Cupboard doors need something to pull, one per door, 20,000 a year. The door is 15 mm board with a 4.5 mm hole, and an M4 x 22 screw comes through from behind. The part sits flat on the door's front face, which is the datum.

Two magnets and the hinge springs resist with up to 30 N, so two or three fingertips must get a hold behind it: about 18 mm of depth. Hands may be damp or gloved. It may stand out 40 mm at most. It should hide the hole's edge, not work loose, and look like metal for years of daily use.

I choose a mushroom shape, as it can be gripped from any side and needn't be lined up. The head is 32 across on a 10 mm neck. Its rim starts 21.5 from the door, which gives the fingertips their depth, and the whole knob stands out 25. The foot widens to 18, covers the hole and steadies the knob on the board.

At 20,000 a year, zinc die casting gives this shape with little machining, and nickel plating gives the metal look. The die parts through the axis, because the neck is undercut in any other direction. A slide forms a tapered hole 21 deep from the foot, which leaves about 4 at the crown and avoids a solid lump of metal that would shrink unevenly.

That hole is drilled to 3.3 for the first 12 and tapped M4 for 9. The screw reaches 7 past the door, so it tightens before it runs out of thread.

The part in FreeCAD (millimetres):

```python
"""Knob."""

import math
import FreeCAD as App
import Part
from FreeCAD import Vector

KNOB_D, KNOB_H, KNOB_RIM, KNOB_DOME = 32, 25, 2.5, 1
KNOB_FOOT, KNOB_FOOT_H, KNOB_NECK, KNOB_NECK_Z = 18, 2, 10, 12
KNOB_BLEND = 4
KNOB_CORED = 21
M4 = 4
M4_CORE = 3.3
TAP_DEEP = 9
DRILL_DEEP = 12


def circles(shape):
    return [e for e in shape.Edges if not e.Degenerated and isinstance(e.Curve, Part.Circle)]


def core_pin(depth):
    """A tapered hole, cast just under the tapping size."""
    pin = Part.makeCone(M4_CORE / 2 - 0.05, M4_CORE / 2 - 0.4, depth)
    tip = [e for e in circles(pin) if abs(e.Curve.Center.z - depth) < 0.01]
    return pin.makeFillet(0.8, tip)


def knob_body():
    rim, neck = KNOB_H - KNOB_DOME, KNOB_NECK / 2
    under = rim - KNOB_RIM - KNOB_DOME
    dome_r = ((KNOB_D / 2) ** 2 + KNOB_DOME**2) / (2 * KNOB_DOME)
    dome_mid = Vector(KNOB_D / 4, 0, KNOB_H - dome_r + math.sqrt(dome_r**2 - (KNOB_D / 4) ** 2))

    # the flare leaves the neck tangentially and ends on the foot
    out, drop = KNOB_FOOT / 2 - neck, KNOB_NECK_Z - KNOB_FOOT_H
    flare_r = (out**2 + drop**2) / (2 * out)
    half = math.atan2(drop, flare_r - out) / 2
    flare_mid = Vector(
        neck + flare_r * (1 - math.cos(half)), 0, KNOB_NECK_Z - flare_r * math.sin(half)
    )

    top = Vector(0, 0, KNOB_H)
    rim_top = Vector(KNOB_D / 2, 0, rim)
    rim_low = Vector(KNOB_D / 2, 0, rim - KNOB_RIM)
    neck_top = Vector(neck, 0, under)
    neck_low = Vector(neck, 0, KNOB_NECK_Z)
    foot_top = Vector(KNOB_FOOT / 2, 0, KNOB_FOOT_H)
    foot_low = Vector(KNOB_FOOT / 2, 0, 0)
    origin = Vector(0, 0, 0)
    profile = Part.Wire([
        Part.Arc(top, dome_mid, rim_top).toShape(),
        Part.LineSegment(rim_top, rim_low).toShape(),
        Part.LineSegment(rim_low, neck_top).toShape(),
        Part.LineSegment(neck_top, neck_low).toShape(),
        Part.Arc(neck_low, flare_mid, foot_top).toShape(),
        Part.LineSegment(foot_top, foot_low).toShape(),
        Part.LineSegment(foot_low, origin).toShape(),
        Part.LineSegment(origin, top).toShape(),
    ])
    body = Part.Face(profile).revolve(origin, Vector(0, 0, 1), 360)

    blend = [
        e
        for e in circles(body)
        if abs(e.Curve.Radius - neck) < 0.01 and abs(e.Curve.Center.z - under) < 0.01
    ]
    body = body.makeFillet(KNOB_BLEND, blend)
    rims = [e for e in circles(body) if abs(e.Curve.Radius - KNOB_D / 2) < 0.01]
    return body.makeFillet(KNOB_RIM / 4, rims)


knob = (
    knob_body()
    .cut(core_pin(KNOB_CORED))
    .cut(Part.makeCylinder(M4_CORE / 2, DRILL_DEEP))
    .cut(Part.makeCylinder(M4 / 2, TAP_DEEP))
)

result = knob
Part.show(result)
```
